A toothed belt pulls a tool head along the front of a floor robot. Your part shields the belt's right half from thrown mortar, and keeps fingers out of the nip at the idler pulley.

Datum: top rear edge of the rail plate at its middle; X forward, Y left, Z up.
- The rail plate is 8 mm thick, with M4 threads in its top edge at X = 4, Y = -60 and -260.
- Belt: X = 10 to 25, upper run at Z = -11, lower run at Z = -45.
- Idler: axis at Y = -315, Z = -28; it reaches X = 26.5.
- The head's back runs at X = 31. Its belt clamp crosses from there to the lower run, reaches up to Z = -21, and travels as far as Y = -295.
- Another cover begins at Y = 0.

It must come off with the head at the far end. Wet cement, no load but a hand. 200 a year.

There is a gap of 4.5 mm between the idler and the passing head, and the cover's front has to live in it. With 1.5 mm sheet the front flange stands from X = 28 to 29.5, which leaves 1.5 mm on both sides.

It is 5052 sheet, laser-cut with two bends and powder-coated, at about 0.1 mm a face, which the gaps allow. Anodising would be wrong for wet cement, whose alkali eats the oxide layer. The top lies on the rail plate and takes two M4 screws from above, so it comes off once the head is out of the way: it is drawn 16 mm forward, until the tab described below clears the belt, and then lifted.

The belt clamp sets the flange's depth. It reaches up to Z = -21, so along the belt the flange stops at Z = -19. That hides the upper run and lets the clamp pass beneath. Alone it would leave the lower run open to mortar from ahead, through a slot 24 mm high, and the belt only half shielded. So a nylon brush strip is glued to the flange's back as far as Y = -293, 1 mm short of the tab. It is at most 2 mm thick with its glue, which leaves about 1 mm to the belt. Its bristles reach down to Z = -46, and the clamp parts them as it passes. They leave the strip's back at Z = -11, so they have 10 mm above the clamp to lie over in.

At the idler the nip needs more. From Y = -297 outward the flange drops to Z = -50 and covers both runs where they meet the pulley. The corners of that tongue are rounded to 5 mm, because hands come near it.

Alone, the tongue would keep fingers out only from straight ahead. The pulley begins right at its inner edge, so a finger that reaches into the slot beside it and rests on the lower run would still be drawn into the nip. So a tab is bent back from the tongue's inner edge between the two runs: to X = 10, from Z = -20 to -39, with its faces at Y = -294 and -295.5. With a belt 4 mm thick over its teeth, 5 mm stay free above the tab and 2 mm below, too little for a finger. The tab is folded last, over a block behind the tongue.

The clamp's travel to Y = -295 would run it 1 mm into the tab. The traverse's designer is therefore asked to move the head's right-hand buffers 3 mm inward, and to shorten the guide rails by as much at that end, because the buffers stand right behind them. The clamp then stops at Y = -292, 2 mm short of the tab. The cover must not go on a robot without that change.

The part in CadQuery (millimetres), without its brush strip and powder coat:

```python
"""Right cover strip."""

import cadquery as cq

CLEAR = {3: 3.4, 4: 4.5, 5: 5.5, 6: 6.6, 8: 9}
PLATE = 8
THIN = 1.5
RAIL_TOP = 258
STRIP_W, STRIP_SCREW_Y = 28, (-260, -60, 60, 260)
STRIP_HEM_Z, GUARD_Z, GUARD_REACH = 239, 208, 18  # its flange before the belt and before the pulleys
IDLER_Y = -315
NIP_TAB_X, NIP_TAB_Y, NIP_TAB_Z = 10, -295.5, (219, 238)  # its end, its face toward the idler, and its height between the belt's runs


def folded(plane, start, corner, end, t, r):
    """The section of a bent sheet: one face runs through the corners, and the metal lies to its left."""
    x, y = corner
    return (
        plane.moveTo(start, y)
        .lineTo(x - r, y)
        .tangentArcPoint((r, -r))
        .lineTo(x, end)
        .lineTo(x + t, end)
        .lineTo(x + t, y - r)
        .tangentArcPoint((-r - t, r + t))
        .lineTo(start, y + t)
        .close()
    )


def cover_strip(s, pulley, end):
    """Keeps mortar off the upper run of one half of the belt, and covers its pulley's nip from straight ahead; it comes off with the head at the other end."""
    inner, low = 0.25 * s, GUARD_Z - RAIL_TOP
    hem, guard = STRIP_HEM_Z - RAIL_TOP, pulley - s * GUARD_REACH
    section = folded(cq.Workplane("XZ", origin=(0, inner, 0)), 0, (STRIP_W, 0), low, THIN, THIN)
    relief = cq.Workplane("XY").box(2 * STRIP_W, abs(guard), hem - low).translate((STRIP_W, guard / 2, (low + hem) / 2))
    return (
        section.extrude(inner - end)
        .cut(relief)
        .edges("|X")
        .edges("<Z")
        .fillet(5)
        .copyWorkplane(cq.Workplane("XY", origin=(0, 0, THIN)))
        .pushPoints([(PLATE / 2, y) for y in STRIP_SCREW_Y if s * y > 0])
        .hole(CLEAR[4], THIN)
    )


def make_right_cover_strip():
    """Its tab stands between the belt's runs, and keeps fingers out of the idler's nip from the side"""
    strip = cover_strip(-1, IDLER_Y, IDLER_Y - 2)  # a brush strip, glued to the flange's back, covers the lower run
    level = cq.Workplane("XY", origin=(0, 0, NIP_TAB_Z[0] - RAIL_TOP))
    tab = folded(level, NIP_TAB_X, (STRIP_W, NIP_TAB_Y), IDLER_Y, THIN, THIN).extrude(NIP_TAB_Z[1] - NIP_TAB_Z[0])
    return strip.union(tab)


result = make_right_cover_strip()
```
